On each side of a tracked robot this housing carries the sprocket's shaft outside the hull and keeps water out. Measured outward from the hull's outer face, the shaft has seats for two 40 x 80 x 18 bearings at -6 to 12 and 38 to 56 mm, then a 50 mm land for a 50 x 80 x 10 lip seal up to 74 mm, while a rotating sprocket disc begins at 73 mm; the wall is 8 mm thick, with a 96 mm hole and six 11 mm holes on a 126 mm circle, whose M10 screws go on into a gearbox that lies against the wall's inner face. A jammed track pulls with 6.6 kN across the shaft at 112 mm, in mud and under water to IP67; 200 a year.

The sprocket overhangs, so the track bends the housing off the wall with 6.6 kN × 112 mm = 740 N m. On six screws at 126 mm the worst one sees 4 × 740 / (6 × 0.126) = 3.9 kN, which an M10 holds easily. I turn the piece from S355 hollow bar, since nearly every face is round.

A 96 mm pilot centres it in the wall and stops half a millimetre short of the gearbox. The flange is 160 mm across and 12 thick. Both bearings sit in 80 mm bores against a 71 mm shoulder between them. The outer bore runs on at the same size and takes the lip seal too. The nose has a 10 mm wall and ends at 71 mm, 2 mm short of the disc.

The O-ring's groove, 144 mm inside and 2.1 deep, lies outside the screws. They therefore need sealing washers under their heads.

The part in CadQuery (millimetres):

```python
"""Drive housing. z runs outward from the robot's middle; the hull's outer face is at z = 270. The O-ring's groove lies outside the screws."""

import cadquery as cq

HULL_HALF = 270
HULL_SIDE_T = 8
HULL_IN = HULL_HALF - HULL_SIDE_T
SEAT_PRESS = 0.01
DRIVE_BEARING = (40, 80, 18)
DRIVE_PILOT = 96
DRIVE_PCD = 126
DRIVE_FLANGE_T = 12
DRIVE_SEAL_D = 144
SEAL_GAP, SEAL_GROOVE = 2.1, 3.6  # a cord of 2.65 is squeezed by 21%
DRIVE_BEARINGS_Y = (264, 308)
DRIVE_NOSE_Y = 341
CLEAR = {3: 3.4, 4: 4.5, 5: 5.5, 6: 6.6, 8: 9, 10: 11, 12: 13.5, 16: 18}


def drive_housing_blank():
    seat, (a, b), pilot, face = (DRIVE_BEARING[1] - SEAT_PRESS) / 2, DRIVE_BEARINGS_Y, DRIVE_PILOT / 2 - 0.03, HULL_HALF + DRIVE_FLANGE_T
    back = HULL_IN + 0.5
    points = [
        (seat, back + 0.8),
        (seat + 0.8, back),
        (pilot - 0.6, back),
        (pilot, back + 0.6),
        (pilot, HULL_HALF),
        (80, HULL_HALF),
        (80, face - 1),
        (79, face),
        (50, face),
        (50, DRIVE_NOSE_Y - 2),
        (48, DRIVE_NOSE_Y),
        (seat + 1, DRIVE_NOSE_Y),
        (seat, DRIVE_NOSE_Y - 1),
        (seat, b),
        (35.5, b),
        (35.5, a + DRIVE_BEARING[2]),
        (seat, a + DRIVE_BEARING[2]),
    ]
    return cq.Workplane("XZ").polyline(points).close().revolve(360, (0, 0), (0, 1))


inner = DRIVE_SEAL_D / 2
flange = cq.Workplane("XY", origin=(0, 0, HULL_HALF))
groove = flange.circle(inner + SEAL_GROOVE).circle(inner).extrude(SEAL_GAP)
screws = flange.polarArray(DRIVE_PCD / 2, 30, 360, 6).circle(CLEAR[10] / 2).extrude(DRIVE_FLANGE_T)

result = drive_housing_blank().cut(groove).cut(screws)
```
